The floor plate of a small round sweeping robot carries everything else. Datum: body centre on the floor, y forward, z up, mm.
- Cover: inside radius 88.8, wall 1.2; a notch at each side, its outer face from (±82.6,3.8) to (±82.1,13), its flanks slanting 22 degrees back; 5 mm bosses on radius 82 at 50, -5, -60 degrees and mirrored, feet at z 36.
- Drive unit: feet at (16.1,32.8), (9.4,75.2), (-46.5,52.5), z 29.3; its wheels swing 40 wide round (0,52).
- Brush spindles, 5.7 to 6.4 thick, at (±55,26), hung at z 38.5.
- Rear wheels 28x9 at (±58,-42) on 2x24 pins, fitted from below.
- Fan motor 20.1x15.1x25 upright at (0,-57), face z 32.7; its impeller clears the tray by 0.8.
- Tray: underside z 30.6, screw (0,-16), 40 N on its rear at y -71.5.
- Cell 14.5x51 along x at (0,18.3), z 13.
- Cell door: flush with the underside, x -31.4 to 29.4, y 9.5 to 27.1; a tongue at its left end, screw (32.5,9) from below.
- Board: (26,43.5), (43,66.5), z 21.5.
- Charging socket 9x5 at 67 degrees, radius 79.3.
- Suction mouth 54x10 at (0,-3).
- Exhaust grille: behind the tray, its roof on the fan casing at z 40.
- Leads: 1.1 thick, in pairs, held at (37,-8), (42,26), (0,81).
- 200,000 yearly.

So many seats at 200,000 a year call for one moulding, and ABS is stiff and can snap. Everything draws along z, with a window through the floor under the motor's hook, so the mould needs no slides.

The floor is 1.2 mm thick. The fan casing's wall rises from it under the tray's rear and takes the 40 N on both sides of the fan, since the impeller has only 0.8 mm to spare.

The fan motor must not rock either. Its socket is 0.35 mm loose a side, and six crush ribs, 0.05 mm tight a side, centre and grip the can. A hook holds it down.

Four fingers close under each wheel pin. They are 8 mm long and bend 0.3 mm as the pin passes: 1.5 x 1.3 x 0.3 / 8² = 0.9% strain.

The brush posts guide their spindles over 29 mm, so 0.25 mm of play tilts a brush by only half a degree. Their bores taper with the spindles, which also lets the core pins draw.

The part in FreeCAD (millimetres):

```python
"""Base."""

import FreeCAD as App
import Part
from FreeCAD import Vector
from math import atan2, copysign, cos, degrees, dist, radians, sin, tan


def polar(centre, radius, angle):
    return (centre[0] + radius * cos(radians(angle)), centre[1] + radius * sin(radians(angle)))


def both(*points):
    """Each point and its twin on the left side."""
    return [(side * x, y) for x, y in points for side in (1, -1)]


CENTRE = (0, 0)
WALL, THIN = 1.2, 1.0
DRAFT, DEEP_DRAFT = 1.0, 0.6
PIN_D = 2.0
PILOT_D = 1.8
CLEAR_D = 2.6
BOSS_D = 5.0
HEAD_ROOM_D = 5.0
PILOT_DEPTH = 7.6
LEAD_IN = 0.3
BODY_R, SKIRT_Z = 90, 4
DECK_Z = 52
UNDER_DECK_Z = DECK_Z - WALL
NOTCH_FLOOR, NOTCH_SLANT = ((82.6, 3.8), (82.1, 13)), 22
EXHAUST_R = 87
JACK_ANGLE = 67
JACK_Z = 8.2
CASE_SCREWS = both(*(polar(CENTRE, 82, angle) for angle in (50, -5, -60)))
TOWER_Z = 36  # where the shell's bosses stand on the base's towers
FLOOR_Z, BASE_RIM_Z, BASE_R = SKIRT_Z + WALL, 8.7, BODY_R - WALL - 0.25
TURRET_AT, TURRET_HOLE_D = (0, 52), 42
BRUSHES, WELL_D, WELL_Z, BRUSH_POST_Z = both((55, 26)), 41, 9.3, 38.5
REAR_WHEELS, REAR_D, REAR_W, REAR_PIN_L = both((58, -42)), 28, 9, 24
FINGER_X, FINGER_CREST = (8, 11), (0.7, REAR_D / 2 - 0.8)  # the fingers under a wheel's pin bend 0.3 on a length of 8, under 1% of strain
FAN_AT, FAN_SOCKET_Z, HOOK_W, HOOK_BARB, HOOK_PLAY = (0, -57), 20, 5, 0.8, 0.2
SOCKET_PLAY, CRUSH_D, CRUSH_X, CRUSH = 0.35, 1.2, 5.3, 0.05  # crush ribs, that much tight a side, centre and grip the fan motor in its socket
INLET_AT, INLET_L, INLET_W = (0, -3), 54, 10
BAY_AT, BAY_L, BAY_W, BAY_Z = (0, 18.3), 56, 15.2, 20.6
CELL_L = 51
CELL_Z = 13
LEAD_WINDOW = (6.5, 8)  # in the bay's roof; the cell's plug passes through it
DOOR_SCREW, DOOR_EAR_D, DOOR_EAR_Z, DOOR_X, TONGUE_W = (32.5, 9), 7.4, 7.2, (-31.4, 29.4), 5
JACK_R = (79.3, 88.3)
JACK_W = 5
SIDE_FORK = (37, -8)
WELL_FORK = (42, 26)
FRONT_FORK = (0, 81)
WIRE_NOTCH_X, WIRE_NOTCH = 10, (2.6, 1.3)  # where the fan's leads leave its casing
TRAY_R, TRAY_Z, TRAY_SCREW = 74.5, 30.6, (0, -16)
VOLUTE_FRONT, VOLUTE_R, OUTLET_W = 32, (30, 35), 51.4  # from the fan's axis; its right and left arcs: the gap grows from 2 to 10
HUMP_Z = 40
MOTOR_D = 20.1
MOTOR_FLATS = 15.1
MOTOR_L = 25
MOTOR_TAIL = (10, 2.3)
TERMINAL_X = 2.5
FAN_SEAT_Z = FLOOR_Z + MOTOR_TAIL[1] + 0.2  # the can stands on a ledge, its tail clear of the floor
FAN_FACE_Z = FAN_SEAT_Z + MOTOR_L
FOOT_Z = 29.3
CASE_FEET = [polar(TURRET_AT, 25, -50), polar(TURRET_AT, 25, 68), (-46.5, 52.5)]
SPINDLE_D = (5.7, 6.4)
BOARD_Z = 21.5
BOARD_SCREWS = [(26, 43.5), (43, 66.5)]


def outline(points):
    """A polygon's face."""
    return Part.Face(Part.makePolygon([*points, points[0]]))


def inset(points, amount):
    """A polygon, its corners anticlockwise, with each side moved in by the amount."""
    corners = [Vector(x, y, 0) for x, y in points]
    moved = []
    for k, corner in enumerate(corners):
        before = (corner - corners[k - 1]).normalize()
        after = (corners[(k + 1) % len(corners)] - corner).normalize()
        along, scale = before + after, amount / (1 + before.dot(after))
        moved.append((corner.x - scale * along.y, corner.y + scale * along.x))
    return moved


def narrowing(z0, z1, draft):
    return abs(z1 - z0) * tan(radians(draft))


def between(start, end, z0, z1):
    """The solid between a polygon at z0 and its like at z1."""
    start = [Vector(x, y, z0) for x, y in start]
    end = [Vector(x, y, z1) for x, y in end]
    sides = [(start[k - 1], start[k], end[k], end[k - 1]) for k in range(len(start))]
    return Part.Solid(Part.Shell([outline(corners) for corners in (start, end, *sides)]))


def prism(points, z0, z1, draft=0):
    """A polygon drawn out from z0 to z1; it narrows on the way by the draft."""
    return between(points, inset(points, narrowing(z0, z1, draft)), z0, z1)


def disc(at, diameter, z0, z1, draft=0):
    """A disc drawn out from z0 to z1; it narrows on the way by the draft."""
    r, height = diameter / 2, abs(z1 - z0)
    foot, way = Vector(at[0], at[1], z0), Vector(0, 0, copysign(1, z1 - z0))
    if draft:
        return Part.makeCone(r, r - narrowing(z0, z1, draft), height, foot, way)
    return Part.makeCylinder(r, height, foot, way)


def discs(points, diameter, z0, z1, draft=0):
    return [disc(point, diameter, z0, z1, draft) for point in points]


def block(x, y, z0, z1, draft=0, corner=0):
    """A rectangle that spans x and y, drawn out from z0 to z1."""
    (x0, x1), (y0, y1) = sorted(x), sorted(y)
    if not corner:
        return prism([(x0, y0), (x1, y0), (x1, y1), (x0, y1)], z0, z1, draft)
    x0, x1, y0, y1 = x0 + corner, x1 - corner, y0 + corner, y1 - corner

    def core(r):
        return [(x0, y0 - r), (x1, y0 - r), (x1 + r, y0), (x1 + r, y1), (x1, y1 + r), (x0, y1 + r), (x0 - r, y1), (x0 - r, y0)]

    middle = between(core(corner), core(corner - narrowing(z0, z1, draft)), z0, z1)
    rounds = discs([(x0, y0), (x1, y0), (x1, y1), (x0, y1)], 2 * corner, z0, z1, draft)
    return middle.fuse(rounds).removeSplitter()


def around(middle, size):
    return (middle - size / 2, middle + size / 2)


def oblong(at, length, width, z0, z1):
    reach = (length - width) / 2
    middle = block(around(at[0], 2 * reach), around(at[1], width), z0, z1)
    ends = discs([(at[0] - reach, at[1]), (at[0] + reach, at[1])], width, z0, z1)
    return middle.fuse(ends).removeSplitter()


def strip(start, end, width, z0, z1):
    bar = Part.makeBox(dist(start, end), width, z1 - z0, Vector(0, -width / 2, 0))
    angle = degrees(atan2(end[1] - start[1], end[0] - start[0]))
    return bar.rotated(Vector(0, 0, 0), Vector(0, 0, 1), angle).translated(Vector(start[0], start[1], z0))


def across(points, x0, x1):
    """A polygon in y and z, drawn out along x."""
    return outline([Vector(x0, y, z) for y, z in points]).extrude(Vector(x1 - x0, 0, 0))


def turned(points):
    """A section in radius and z, revolved about z."""
    return outline([Vector(r, 0, z) for r, z in points]).revolve(Vector(0, 0, 0), Vector(0, 0, 1), 360)


def placed(points, *shapes):
    """A copy of each shape at each point."""
    return [shape.translated(Vector(x, y, 0)) for x, y in points for shape in shapes]


def bore(points, diameter, z0, z1):
    """Round holes from z0 to z1, with a lead-in at z0."""
    r, lead = diameter / 2, copysign(LEAD_IN, z1 - z0)
    return placed(points, turned([(0, z0), (r + LEAD_IN, z0), (r, z0 + lead), (r, z1), (0, z1)]))


def notches(grow, z0, z1, draft):
    """The two side notches."""
    start, end = NOTCH_FLOOR
    plan = [start, polar(start, 16, -NOTCH_SLANT), polar(end, 16, -NOTCH_SLANT), end]
    right = prism(inset(plan, -grow), z0, z1, draft)
    return [right, right.mirror(Vector(0, 0, 0), Vector(1, 0, 0))]


def hump(grow, draft):
    """The volute. It widens anticlockwise from its tongue at the right rear, and opens on the grille."""
    halves = []
    for side, radius in zip((1, -1), VOLUTE_R):
        whole = disc((FAN_AT[0], FAN_AT[1] + VOLUTE_FRONT - radius), 2 * (radius + grow), HUMP_Z, FLOOR_Z, draft)
        halves.append(whole.common(block((0, side * BODY_R), (-2 * BODY_R, 0), FLOOR_Z, HUMP_Z)))
    outlet = block(around(0, OUTLET_W + 2 * grow), (-2 * BODY_R, FAN_AT[1]), HUMP_Z, FLOOR_Z, draft)
    return halves[0].fuse(halves[1]).fuse(outlet).removeSplitter()


def motor(grow, z0, z1, draft):
    flats = block(around(FAN_AT[0], 2 * MOTOR_D), around(FAN_AT[1], MOTOR_FLATS + 2 * grow), z0, z1, draft)
    return disc(FAN_AT, MOTOR_D + 2 * grow, z0, z1, draft).common(flats)


def door(grow, z0, z1):
    panel = block((DOOR_X[0] - grow, DOOR_X[1] + grow), around(BAY_AT[1], BAY_W + 2.4 + 2 * grow), z0, z1, corner=1 + grow)
    ear = disc(DOOR_SCREW, DOOR_EAR_D + 2 * grow, z0, z1)
    neck = strip(DOOR_SCREW, polar(DOOR_SCREW, 6, 140), DOOR_EAR_D - 1 + 2 * grow, z0, z1)
    return panel.fuse(ear).fuse(neck).removeSplitter()


def hood_form(grow):
    """The room of a rear wheel, about the wheel's place on the floor."""
    axle, r = REAR_D / 2, TRAY_Z - WALL - REAR_D / 2 + grow
    half, edge = REAR_W / 2 + 2 + grow, 2.2 + 0.6 * grow
    rim = [(half, r - edge), (half - edge, r), (edge - half, r), (-half, r - edge)]
    section = [(half, 0), *rim, (-half, 0)]
    form = outline([Vector(x, y, axle) for x, y in section]).revolve(Vector(0, 0, axle), Vector(1, 0, 0), 180)
    form = form.fuse(prism(rim + [(-x, -y) for x, y in rim], axle, SKIRT_Z, -DRAFT))
    form = form.common(block(around(0, REAR_W + 2.4 + 2 * grow), around(0, 2 * REAR_D), SKIRT_Z, TRAY_Z + 1, DEEP_DRAFT))
    return form.removeSplitter()


def pin_fingers():
    """Four free fingers that rise from the floor beside a rear wheel's hood, and close under its pin."""
    (throat, crest), slot = FINGER_CREST, PIN_D / 2 + 0.12
    section = [(slot, FLOOR_Z), (slot - 0.07, crest - 1.6), (throat, crest), (throat + 0.6, crest + 0.6), (slot + 0.85, crest + 0.6), (slot + 1.3, FLOOR_Z)]
    fingers = []
    for edge in (1, -1):
        bar = across([(edge * y, z) for y, z in section], -REAR_PIN_L, REAR_PIN_L)
        for side in (1, -1):
            fingers.append(bar.common(block([side * x for x in FINGER_X], around(0, REAR_D), FLOOR_Z, REAR_D / 2, DEEP_DRAFT)))
    return fingers


def fan_casing():
    """The volute's wall from the base's floor up. The tray stands on it, and behind the tray the grille's roof."""
    wall = hump(0.9, -DEEP_DRAFT).cut(hump(0, DEEP_DRAFT))
    wall = wall.common(disc(CENTRE, 2 * BASE_R - WALL - 0.8, HUMP_Z, FLOOR_Z, -DEEP_DRAFT))
    outside = disc(CENTRE, 3 * BODY_R, BASE_RIM_Z, HUMP_Z).cut(disc(CENTRE, 2 * EXHAUST_R, BASE_RIM_Z, HUMP_Z, DEEP_DRAFT))
    wall = wall.cut(outside)
    wall = wall.cut(disc(CENTRE, 2 * (TRAY_R + THIN + 0.2), UNDER_DECK_Z, TRAY_Z, DRAFT))
    wall = wall.cut(block(around(WIRE_NOTCH_X, WIRE_NOTCH[0]), (FAN_AT[1], 0), TRAY_Z, TRAY_Z - WIRE_NOTCH[1]))
    return wall.removeSplitter()


def base_posts():
    """Places and heights of the posts under the gear case, the board and the tray."""
    return [(CASE_FEET, FOOT_Z), (BOARD_SCREWS, BOARD_Z), ([TRAY_SCREW], TRAY_Z)]


def hook_window():
    """The window under the barb that keeps the fan motor in its socket."""
    y = FAN_AT[1] - MOTOR_FLATS / 2
    return block(around(0, HOOK_W + 1), (y - 0.7, y + 2.4), SKIRT_Z, FAN_FACE_Z + HOOK_PLAY, DEEP_DRAFT)


def fan_hook():
    y, hold = FAN_AT[1] - MOTOR_FLATS / 2, FAN_FACE_Z + HOOK_PLAY
    top = hold + 1.3
    barb = [(y + HOOK_BARB, hold), (y + HOOK_BARB, hold + 0.3), (y - 0.2, top)]
    hook = across([(y - 2.1, FLOOR_Z), (y, FLOOR_Z), (y, hold), *barb, (y - 1.4, top)], -HOOK_W, HOOK_W)
    return hook.common(block(around(0, HOOK_W), (-BODY_R, 0), FLOOR_Z, top, DEEP_DRAFT))


def tongue_window():
    return block((DOOR_X[0] - 2, DOOR_X[0] + 1.6), around(BAY_AT[1], TONGUE_W + 0.5), FLOOR_Z, WELL_Z + 2, -DRAFT)


def base_pockets():
    """All that is sunk into the base from below."""
    pockets = discs(BRUSHES, WELL_D, SKIRT_Z, WELL_Z, 2)
    pin = block(around(0, REAR_PIN_L + 0.6), around(0, PIN_D + 0.3), SKIRT_Z, REAR_D / 2 + PIN_D / 2, DEEP_DRAFT)
    pockets += placed(REAR_WHEELS, hood_form(0).fuse(pin).removeSplitter())
    pockets += discs(CASE_SCREWS, HEAD_ROOM_D + 0.6, SKIRT_Z, TOWER_Z - WALL, DEEP_DRAFT)
    for places, top in base_posts():
        pockets += discs(places, BOSS_D - 1.8, SKIRT_Z, top - PILOT_DEPTH - WALL, DEEP_DRAFT)
    # cell bay, with two stop ribs at each end
    bay = block(around(0, BAY_L), around(BAY_AT[1], BAY_W), BAY_Z, SKIRT_Z, -DEEP_DRAFT)
    for side in (1, -1):
        for edge in (1, -1):
            bay = bay.cut(block(around(side * (CELL_L / 2 + 0.8), THIN), (BAY_AT[1] + edge * (LEAD_WINDOW[1] / 2 + 0.5), BAY_AT[1] + edge * BAY_W), CELL_Z - 3, BAY_Z, -DEEP_DRAFT))
    pockets.append(bay)
    pockets.append(door(0.2, SKIRT_Z, FLOOR_Z))
    pockets.append(block((DOOR_X[0] + 1, 1 - BAY_L / 2), around(BAY_AT[1], TONGUE_W + 0.3), FLOOR_Z, FLOOR_Z + WALL + 0.3))
    pockets.append(disc(DOOR_SCREW, DOOR_EAR_D + 0.3, FLOOR_Z, DOOR_EAR_Z))
    return pockets


def make_base():
    plate = disc(CENTRE, 2 * BASE_R, SKIRT_Z, BASE_RIM_Z, DRAFT).cut(notches(WALL + 0.25, SKIRT_Z, BASE_RIM_Z, -DRAFT))
    inside = disc(CENTRE, 2 * (BASE_R - WALL), BASE_RIM_Z, FLOOR_Z, DRAFT).cut(notches(2 * WALL + 0.25, BASE_RIM_Z, FLOOR_Z, -DRAFT))
    ribs = [((-86, -16), (86, -16)), ((-52, -33), (52, -33)), *(((x, -16), (x, -33)) for x in (-40, 40)), *(((x, -16), (x, 5)) for x in (-55, 55)),
            *((polar(TURRET_AT, TURRET_HOLE_D / 2, a), polar(TURRET_AT, 48, a)) for a in (12, 168))]
    base = plate.cut(inside)
    base = base.fuse([strip(start, end, 0.9, FLOOR_Z, FLOOR_Z + 2.5) for start, end in ribs]).removeSplitter()
    base = base.fuse(disc(TURRET_AT, TURRET_HOLE_D + 2 * WALL, FLOOR_Z, BASE_RIM_Z, DRAFT)).removeSplitter()
    base = base.fuse(discs(BRUSHES, WELL_D + 2 * WALL, FLOOR_Z, WELL_Z + WALL, 2)).removeSplitter()
    base = base.fuse(discs(BRUSHES, SPINDLE_D[1] + 2.3, BRUSH_POST_Z, WELL_Z + WALL, -DEEP_DRAFT)).removeSplitter()
    base = base.fuse(placed(REAR_WHEELS, hood_form(WALL))).removeSplitter()
    # end stops of the pin
    stops = [block(around(side * (REAR_PIN_L / 2 + 0.8), WALL + 0.3), around(0, PIN_D + 2.4), FLOOR_Z, REAR_D / 2 + PIN_D / 2, DEEP_DRAFT) for side in (1, -1)]
    base = base.fuse(placed(REAR_WHEELS, *stops)).removeSplitter()
    base = base.fuse(fan_casing()).removeSplitter()
    base = base.fuse(discs(CASE_SCREWS, HEAD_ROOM_D + 2.9, FLOOR_Z, TOWER_Z + 1, DEEP_DRAFT)).removeSplitter()
    for places, top in base_posts():
        base = base.fuse(discs(places, BOSS_D, top, FLOOR_Z, -DEEP_DRAFT)).removeSplitter()
    base = base.fuse(door(0.2 + WALL, FLOOR_Z, FLOOR_Z + WALL)).removeSplitter()
    base = base.fuse(block(around(0, BAY_L + 2 * WALL), around(BAY_AT[1], BAY_W + 2 * WALL), BAY_Z + WALL, FLOOR_Z, -DEEP_DRAFT, WALL)).removeSplitter()
    base = base.fuse(disc(DOOR_SCREW, DOOR_EAR_D + 2.6, FLOOR_Z, DOOR_EAR_Z + WALL, DRAFT)).removeSplitter()
    base = base.fuse(disc(DOOR_SCREW, BOSS_D, DOOR_EAR_Z + WALL, DOOR_EAR_Z + PILOT_DEPTH + WALL, DRAFT)).removeSplitter()
    # the fan motor's socket, slotted for its terminals
    base = base.fuse(motor(SOCKET_PLAY + THIN, FAN_SOCKET_Z, FLOOR_Z, -DEEP_DRAFT)).removeSplitter()
    base = base.cut(motor(SOCKET_PLAY, FAN_SOCKET_Z, FAN_SEAT_Z, DEEP_DRAFT))
    base = base.cut(motor(-0.9, FAN_SEAT_Z, FLOOR_Z, 3))
    base = base.cut(block(around(FAN_AT[0], 2 * TERMINAL_X + 2.6), (FAN_AT[1], FAN_AT[1] + MOTOR_D / 2 + 2), FAN_SEAT_Z, FAN_SOCKET_Z, -DRAFT))
    r, off = CRUSH_D / 2, CRUSH_D / 2 - CRUSH
    crush_rib = turned([(0, FAN_SEAT_Z), (r, FAN_SEAT_Z), (r, FAN_SOCKET_Z - 1.5), (r / 4, FAN_SOCKET_Z - 0.3), (0, FAN_SOCKET_Z - 0.3)])
    places = both((MOTOR_D / 2 + off, 0), (CRUSH_X, MOTOR_FLATS / 2 + off), (CRUSH_X, -MOTOR_FLATS / 2 - off))
    base = base.fuse(placed([(FAN_AT[0] + x, FAN_AT[1] + y) for x, y in places], crush_rib)).removeSplitter()
    base = base.fuse(fan_hook()).removeSplitter()
    base = base.cut(hook_window())
    # the charging socket's pocket
    jack = block((JACK_R[0] - WALL, BASE_R - 0.5), around(0, JACK_W + 2 * WALL), FLOOR_Z, JACK_Z)
    jack_room = block((JACK_R[0] - 0.1, BODY_R), around(0, JACK_W + 0.2), FLOOR_Z, BASE_RIM_Z, -DRAFT)
    base = base.fuse(jack.rotated(Vector(0, 0, 0), Vector(0, 0, 1), JACK_ANGLE)).removeSplitter()
    base = base.cut(jack_room.rotated(Vector(0, 0, 0), Vector(0, 0, 1), JACK_ANGLE))
    for at, turn, foot in ((SIDE_FORK, 0, FLOOR_Z), (WELL_FORK, 0, WELL_Z + WALL), (FRONT_FORK, 90, FLOOR_Z)):
        base = base.fuse(discs([polar(at, 2.2, turn + half) for half in (0, 180)], 2, foot, foot + 8, DEEP_DRAFT)).removeSplitter()
    base = base.cut(base_pockets()).removeSplitter()
    base = base.fuse(placed(REAR_WHEELS, *pin_fingers())).removeSplitter()
    # openings and bores
    base = base.cut(disc(TURRET_AT, TURRET_HOLE_D, SKIRT_Z, BASE_RIM_Z, -DRAFT))
    grow = THIN + 0.12
    base = base.cut(oblong(INLET_AT, INLET_L + 2 * grow, INLET_W + 2 * grow, SKIRT_Z, FLOOR_Z))
    base = base.cut(tongue_window())
    low, high = (d / 2 + 0.125 for d in SPINDLE_D)
    spindle = turned([(0, WELL_Z), (low, WELL_Z), (high, BRUSH_POST_Z - LEAD_IN), (high + LEAD_IN, BRUSH_POST_Z), (0, BRUSH_POST_Z)])
    base = base.cut(placed(BRUSHES, spindle))
    base = base.cut(bore(CASE_SCREWS, BOSS_D + 0.25, TOWER_Z + 1, TOWER_Z))
    base = base.cut(discs(CASE_SCREWS, CLEAR_D, TOWER_Z, TOWER_Z - WALL))
    for places, top in base_posts():
        base = base.cut(bore(places, PILOT_D, top, top - PILOT_DEPTH))
    base = base.cut(bore([DOOR_SCREW], PILOT_D, DOOR_EAR_Z, DOOR_EAR_Z + PILOT_DEPTH))
    base = base.cut(block((BAY_L / 2 - LEAD_WINDOW[0], BAY_L / 2), around(BAY_AT[1], LEAD_WINDOW[1]), BAY_Z, BAY_Z + WALL))
    return base.removeSplitter()


result = make_base()
Part.show(result)
```
